Ahead of each wheel of a rail-mounted gantry, a hardened blade 70 mm wide and 2 mm thick pushes spatter off the rail, and this part carries it. Measure from the midpoint between two M5 threads in the truck's floor, 44 mm apart across the rail, on the floor's underside. The blade's back face stands 22 mm ahead of that point, and its two M5 screws, also 44 mm apart, come from the front 26 mm below the floor. The rail's top is 55 mm below the floor. An eccentric roller post can come within 21 mm behind the threads. Loose spatter loads the blade's edge with up to 500 N; slag welded to the rail is chiselled off by hand. Yearly need: 240.

One leg under the floor and one leg behind the blade make an angle bracket: S235 sheet, 5 mm thick, laser-cut, bent once and zinc-plated.

The blade's edge pushes 52 mm below the middle of the upper leg. With 500 N on the 59 x 5 mm left beside the floor screws' holes that is 106 MPa. At about 1.1 kN the leg would yield, so slag that is welded on bends the bracket; it is cheap and held by two screws.

The blade's screws go into threads in the hanging leg, so the blade can be reset from the front without reaching behind it. The floor screws pass through 5.5 mm holes. The upper leg ends 10 mm behind the floor threads, at least 11 mm short of the roller post. The hanging leg is 40 mm long and stays 15 mm above the rail, so only the blade meets what lies there.

The model, in build123d:

```python
"""Scraper holder. The midpoint between the floor's threads, on its underside, is at (0, 864, 0); +y is ahead, +z up."""

import math
from build123d import *

DOWN = (0, 0, -1)
RIGHT = (1, 0, 0)
FRONT = (0, -1, 0)
CLEAR = {3: 3.4, 4: 4.5, 5: 5.5, 6: 6.6, 8: 9, 10: 11, 12: 13.5, 16: 17.5}


def grid(xs, ys, zs):
    return [(x, y, z) for x in xs for y in ys for z in zs]


def pair(half, middle=0):
    return (middle - half, middle + half)


SCRAPER_W = 70
SCRAPER_Y = 886
SCRAPER_HOLDER_T = 5
SCRAPER_HOLES, BLADE_HOLES = grid(pair(22), [864], [0]), grid(pair(22), [SCRAPER_Y], [-26])


def facing(spot, way):
    """A place whose +z points along way."""
    return Location(Plane(origin=spot, z_dir=way))


def bosses(spots, way, d, length, mode=Mode.ADD):
    with Locations(*(facing(spot, way) for spot in spots)):
        Cylinder(d / 2, length, align=(Align.CENTER, Align.CENTER, Align.MIN), mode=mode)


def holes(spots, way, d, depth):
    bosses(spots, way, d, depth, Mode.SUBTRACT)


def outline(corners):
    """A sketch through corners (u, v), or (u, v, radius) where they are rounded."""
    area = sum(a[0] * b[1] - b[0] * a[1] for a, b in zip(corners, [*corners[1:], corners[0]]))
    corners = list(corners if area > 0 else corners[::-1])
    points, bends = [Vector(c[:2]) for c in corners], []
    for before, corner, after, given in zip([points[-1], *points], points, [*points[1:], points[0]], corners):
        if len(given) > 2 and given[2]:
            a, b = (before - corner).normalized(), (after - corner).normalized()
            half = math.acos(a.dot(b)) / 2
            reach = given[2] / math.tan(half)
            bends.append([corner + a * reach, corner + (a + b).normalized() * given[2] * (1 / math.sin(half) - 1), corner + b * reach])
        else:
            bends.append([corner])
    edges = []
    for bend, following in zip(bends, [*bends[1:], bends[0]]):
        if len(bend) > 1:
            edges.append(Edge.make_three_point_arc(*bend))
        if (following[0] - bend[-1]).length > 1e-6:
            edges.append(Edge.make_line(bend[-1], following[0]))
    return Face(Wire(edges))


def beside(path, t):
    """The line that runs t to the left of a path."""
    ways = [(Vector(b) - Vector(a)).normalized() for a, b in zip(path, path[1:])]
    lefts = [Vector(-w.Y, w.X) for w in (ways[0], *ways, ways[-1])]
    return [tuple(Vector(p) + (a + b) * t / (1 + a.dot(b)))[:2] for p, a, b in zip(path, lefts, lefts[1:])]


def rounded(path, left, right):
    """A path with the radius left at its left turns and right at its right turns."""
    turns = [(Vector(b) - Vector(a)).cross(Vector(c) - Vector(b)).Z for a, b, c in zip(path, path[1:], path[2:])]
    return [path[0], *((*p, left if turn > 0 else right) for p, turn in zip(path[1:], turns)), path[-1]]


def folded(path, t, r):
    """The section of sheet t thick, bent to an inside radius r; the metal lies left of the path."""
    return outline(rounded(path, r + t, r) + rounded(beside(path, t), r, r + t)[::-1])


def along_x(sketch, x, mode=Mode.ADD):
    extrude(Plane.YZ.offset(min(x)) * sketch, abs(x[1] - x[0]), dir=RIGHT, mode=mode)


with BuildPart() as holder:
    along_x(folded([(SCRAPER_Y, -40), (SCRAPER_Y, 0), (SCRAPER_HOLES[0][1] - 10, 0)], SCRAPER_HOLDER_T, SCRAPER_HOLDER_T), pair(SCRAPER_W / 2))
    holes(SCRAPER_HOLES, DOWN, CLEAR[5], SCRAPER_HOLDER_T)
    holes(BLADE_HOLES, FRONT, 5, SCRAPER_HOLDER_T)

result = holder.part
```
